A snap-action switch needs a plate that lets its crank run free at first, then carries the contacts round, and stops them at both ends. Angles are seen from the front with the switch at OFF; the datum is the shaft axis.

- Crank pin: 7 mm diameter on a 30 mm radius, 20° below horizontal on the right. It turns 125° clockwise to ON, then back.
- Lost motion: about 45° at the start of each stroke; the plate then turns 80°.
- Fixed post: 10 mm diameter, 42 mm above the axis. It must stop the plate at both ends of the 80°.
- Output: a plastic bush with four flats 11.9 mm across, corners on a 15.9 mm circle, turned 10° clockwise from level.
- Room: 4.5 mm between a fixed bracket and the crank. An M4 nut, 8 mm across corners, stands 35 mm left of and 35 mm below the axis.
- Load: 4.5 N m through the pin if contacts stick; a spring throws the plate against the post at every operation.
- 3,000 a year, greased, indoors.

All the timing can be cut into one flat outline, so this is a laser-cut plate with no bends. I use S355, zinc plated, because its edges take a blow at every operation.

- **Drive notch:** its ends are set 45° apart for the pin on the 30 mm radius. The pin crosses that angle freely, then pushes on an end face. A forced handle gives 4500 / 30 = 150 N there.
- **Stop notch:** its ends are set 80° apart for the 10 mm post, so the post alone fixes the contacts' travel.
- **Notch floors:** they clear pin and post by at least 2.5 mm, so only the end faces touch.
- **Outline:** a 33 mm radius carries the drive notch. Only the part with the stops reaches 45.5 mm, and it ends short of the tie-rod nut.
- **Thickness:** 4 mm in the 4.5 mm space leaves 0.25 mm on each side when centred.
- **Hole:** flats 12.1 mm across slip over the bush's 11.9 mm.

The model, in build123d:

```python
"""Rotor plate."""

from build123d import *

CUT, COMMON = Mode.SUBTRACT, Mode.INTERSECT
THROW = 90
DOG_D = 14.4
DOG_FLATS = 12
LEAD, SWING, WIND = 35, 80, 70
CRANK_R, CRANK_T, ANCHOR = 30, 4, 42
POST_D = 10
POST_STEM = 7
BUSH_D = 16


def raised(sketch, z0, z1, draft=0, mode=Mode.ADD, on=Plane.XY, blend=0):
    """Extrudes a sketch from z0 to z1, narrowing by the draft, its far edges rounded by the blend."""
    solid = Solid.extrude_taper(sketch.face(), (0, 0, abs(z1 - z0)), draft) if draft else Solid.extrude(sketch.face(), (0, 0, abs(z1 - z0)))
    if blend:
        solid = solid.fillet(blend, solid.edges().group_by(Axis.Z)[-1])
    add(on.offset(z0) * (solid if z1 > z0 else solid.mirror(Plane.XY)), mode=mode)


def dog(play, d=DOG_D):
    """A circle with four flats, both larger by the play: the hole by which the plate turns the bush."""
    with BuildSketch() as s:
        Circle((d + play) / 2)
        Rectangle(DOG_FLATS + play, DOG_FLATS + play, mode=COMMON)
    return s.sketch


lash = THROW + LEAD - SWING
with BuildPart() as p:
    with BuildSketch() as s:
        Circle(ANCHOR + 3.5)
        Polygon((0, 0), *(Vector(0, 2 * ANCHOR).rotate(Axis.Z, a) for a in (-32, SWING / 2, SWING + 32)), mode=COMMON)
        Circle(CRANK_R + 3)
        for r, start, arc, d in ((CRANK_R, WIND - 90 - lash, lash, POST_STEM + 0.7), (ANCHOR, 90, SWING, POST_D)):
            with BuildSketch(mode=CUT):
                Polygon(*(Vector(x, y).rotate(Axis.Z, a) for x, y, a in ((r / 2, -d / 2, start), (2 * r, -d / 2, start), (2 * r, d / 2, start + arc), (r / 2, d / 2, start + arc))))
                Circle(r - d / 2 - 2.5, mode=CUT)
        fillet(s.vertices(), 1)
    extrude(amount=CRANK_T)
    raised(dog(0.1, BUSH_D), 0, CRANK_T, mode=CUT, on=Plane(Rot(Z=SWING)))

result = p.part
```
